A spraying drone's hub is a star of six straight members in two triangles. Each member joins the roots of two arms and carries one arm's leads. Positions are from its middle.

- At each end a two-part clamp with a 28 mm round seat holds it. Centrelines meet 213 mm out; the seat runs from 26 to 58 mm short of that point, and an M4 screw crosses it upright, 40 mm short.
- Upright M5 bolts in 8 mm sleeves cross it at 71 mm to either side.
- Leads of 3.5, 3.5 and 2 mm enter at the middle, from the hub's side, through a rubber bush for a 14 mm hole, and leave at one end.
- Worst load: 47 N m of upright bending at and between the sleeves.
- Outdoors, with crop chemicals and rinsing.
- 3,600 a year.

The seats fix a round outside of 28 mm, and the leads need a hollow one, so this is drawn tube in 6061-T6, sawn to 374 mm. That length fills each clamp to its stop. All holes are drilled in one jig, and the tube is anodised against the chemicals.

The sleeves need 8.2 mm holes through top and bottom, where bending stress is highest. With a 1.5 mm wall about 500 mm³ of section modulus remains there: 47,000 / 500 = 94 MPa, which leaves room for the rise at the hole edges. A 1 mm wall would give about 130 MPa before that rise.

The 14 mm hole for the bush goes through one side wall only, at mid-height. It lies on the neutral axis of the upright bending, so it costs little strength. Holes of 4.5 mm, 173 mm from the middle, pass the clamp screws.

CAD program (build123d, mm):

```python
"""Brace."""

import math
from build123d import *

def tan(degrees):
    return math.tan(math.radians(degrees))


def hole(at, along, d, depth, **finish):
    """A drilled hole, to the depth of its full diameter. finish: tap, tap_depth, pitch, ream, countersink, or angle=180 for a flat floor."""
    return dict(at=tuple(at), along=tuple(along), d=d, depth=depth, **finish)


DOWN = (0, 0, -1)
STAR = 123  # from the centre to each brace
TUBE_D = 28
BRACE_WALL = 1.5
CROSSING = STAR * tan(30)  # from the middle of a brace to each crossing
SLEEVE_D = 8
BRACE_STOP, Y_SCREW_AT = 26, 40  # from the point where two braces' centrelines meet, along a brace
BRACE_HALF = STAR * tan(60) - BRACE_STOP
BUSH_HOLE = 14
BRACE_HOLES = [
    *[hole((x, 0, TUBE_D / 2), DOWN, SLEEVE_D + 0.2, TUBE_D) for x in (-CROSSING, CROSSING)],
    *[hole((s * (BRACE_HALF + BRACE_STOP - Y_SCREW_AT), 0, TUBE_D / 2), DOWN, 4.5, TUBE_D) for s in (-1, 1)],
    hole((0, TUBE_D / 2, 0), (0, -1, 0), BUSH_HOLE, 6),
]


def turned(profile):
    """The solid of a half section (radius, z) about Z."""
    with BuildPart() as piece:
        with BuildSketch(Plane.XZ):
            with BuildLine():
                Polyline(*profile, close=True)
            make_face()
        revolve(axis=Axis.Z)
    return piece.part


def drilled(holes):
    """What the holes take away; threads stand at their major diameter."""
    solids = []
    for h in holes:
        r, depth = h.get("ream", h["d"]) / 2, h["depth"]
        point = 0 if h.get("angle") == 180 else h["d"] / 2 / tan(59)
        wall = [(r, -1), (r, depth)]
        if "tap" in h:
            wall = [(h["tap"] / 2, -1), (h["tap"] / 2, h["tap_depth"])] + [(r, h["tap_depth"]), (r, depth)] * (depth > h["tap_depth"])
        if "countersink" in h:
            wall = [(h["countersink"] / 2, -1), (h["countersink"] / 2, 0), (r, h["countersink"] / 2 - r), (r, depth)]
        solids.append(Plane(h["at"], z_dir=h["along"]) * turned([(0, -1), *wall, (0, depth + point)]))
    return solids


d = TUBE_D
wall = BRACE_WALL
length = 2 * BRACE_HALF
plane = Plane.YZ.offset(-BRACE_HALF)
holes = BRACE_HOLES

with BuildPart() as piece:
    with BuildSketch(plane):
        Circle(d / 2)
        Circle(d / 2 - wall, mode=Mode.SUBTRACT)
    extrude(amount=length)
    if holes:
        add(drilled(holes), mode=Mode.SUBTRACT)

result = piece.part
```
